In a screw terminal for wires up to 2.5 mm², this piece travels along a captive M3 × 0.5 screw and presses the wire against a fixed brass tongue. Heights in mm from the tongue's wire face, positive towards the screw's head; distances from the screw's axis.
- Tongue: 1.0 thick, 3.3 wide, reaching 2.3 towards the wire. At the other end it bends away to the wire's side with a 0.8 inside radius; the leg's face is 2.4 from the axis.
- Screw: threaded from height 1 to 7; its tip stands on the tongue.
- Guide walls: about 5.5 apart.
- Wire hole: 3.2 wide, height 0 to −2.8, opening 2.3 from the axis. Below height −1.4 a channel 3.2 wide reaches out to 3.8.
- Opened, it rests at height −3.7. No wire may enter on the wrong side of it when it is closed.
- Torque up to 1 N·m, about 1.7 kN of clamping.
- Yearly number: 4,000,000.

The clamping force should close in a ring round tongue and wire, so the piece is a folded box of DC01 strip, 0.8 mm thick, made in a progressive die and case hardened.

It is 5.2 mm wide, which leaves the guide walls little room to let it turn. Inside, it is 3.6 mm wide and opens 2.9 mm for the wire.

One thickness would hold only 1.6 pitches of thread. The ends therefore overlap and are tapped together, giving 3.2 pitches.

At 1.7 kN the walls carry 1,700/(2 × 3.9 × 0.8) = 272 MPa beside the floor. The floor and laps also bend and will settle at that torque, so 1 N·m has to be tested.

The floor is cut back by 0.5 mm at the leg to clear the tongue's bend. At the wire's end an apron, 2.8 mm wide, hangs from the floor. It rises with it and closes the hole below, so a wire can't slip under the cage.

The model, in OpenSCAD:

```openscad
// Cage. The wire comes from +x and the screw runs along z; the floor's underside is z = 0.

$fn = 96;
eps = 0.01;

PLAY = 0.1;
THREAD_D = 3;
STRIP_T = 1;
CAGE_W = 5.2;
CAGE_L = 4.4;
CAGE_T = 0.8;
CAGE_R = 0.4;
STROKE = 2.8;
OPENING = STROKE + PLAY;  // the empty cage closes on its corner radii
LAP_GAP = 0.25;
HEADROOM = 0.4;
CAGE_ROOF = 2 * CAGE_T + LAP_GAP;
CAGE_H = CAGE_T + OPENING + STRIP_T + HEADROOM + CAGE_ROOF;
FLOOR_RELIEF = 0.5;  // clears the tongue's bend
// shuts the entry behind the rising floor
APRON_W = CAGE_W - 2 * (CAGE_T + CAGE_R);
APRON_REACH = 3.6;
APRON_L = 2.4;

function direction(a, b) = (b - a) / norm(b - a);
function left(u) = [-u.y, u.x];

// Points of a right-angled bend at p, from direction u to v, shifted to the left of the centre line.
function bend(p, u, v, radius, shift) =
    let (centre = p + radius * (v - u),
         r = radius - shift * sign(u.x * v.y - u.y * v.x),
         steps = $fn / 4)
    [for (i = [0 : steps]) let (a = 90 * i / steps) centre + r * (sin(a) * u - cos(a) * v)];

// One side of a strip that follows the path.
function side(path, radius, shift) =
    let (n = len(path))
    concat(
        [path[0] + shift * left(direction(path[0], path[1]))],
        [for (i = [1 : n - 2])
            each bend(path[i], direction(path[i - 1], path[i]), direction(path[i], path[i + 1]), radius, shift)],
        [path[n - 1] + shift * left(direction(path[n - 2], path[n - 1]))]
    );

// A strip that is bent along this centre line, centred on its width.
module folded(path, width, thickness, radius) {
    near = side(path, radius + thickness / 2, thickness / 2);
    far = side(path, radius + thickness / 2, -thickness / 2);
    linear_extrude(width, center = true)
        polygon(concat(near, [for (i = [len(far) - 1 : -1 : 0]) far[i]]));
}

// The ring from its inner lap round to its outer one, and the apron.
wall = (CAGE_W - CAGE_T) / 2;
floor_z = CAGE_T / 2;
outer = CAGE_H - CAGE_T / 2;
inner = outer - CAGE_T - LAP_GAP;
apron_x = APRON_REACH - CAGE_T / 2;
ring = [
    [wall - (CAGE_T + PLAY) / 2, inner],
    [-wall, inner],
    [-wall, floor_z],
    [wall, floor_z],
    [wall, outer],
    [-wall, outer]
];
apron = [[0, floor_z], [apron_x, floor_z], [apron_x, -APRON_L]];

module cage() {
    difference() {
        union() {
            rotate([90, 0, 90]) folded(ring, CAGE_L, CAGE_T, CAGE_R);
            rotate([90, 0, 0]) folded(apron, APRON_W, CAGE_T, CAGE_R);
        }
        translate([-CAGE_L / 2, 0, 0])
            cube([2 * FLOOR_RELIEF, 2 * CAGE_W, 2 * (CAGE_T + CAGE_R)], center = true);
        translate([0, 0, CAGE_H - CAGE_ROOF - CAGE_R])
            cylinder(d = THREAD_D, h = CAGE_ROOF + CAGE_R + eps);
    }
}

cage();
```
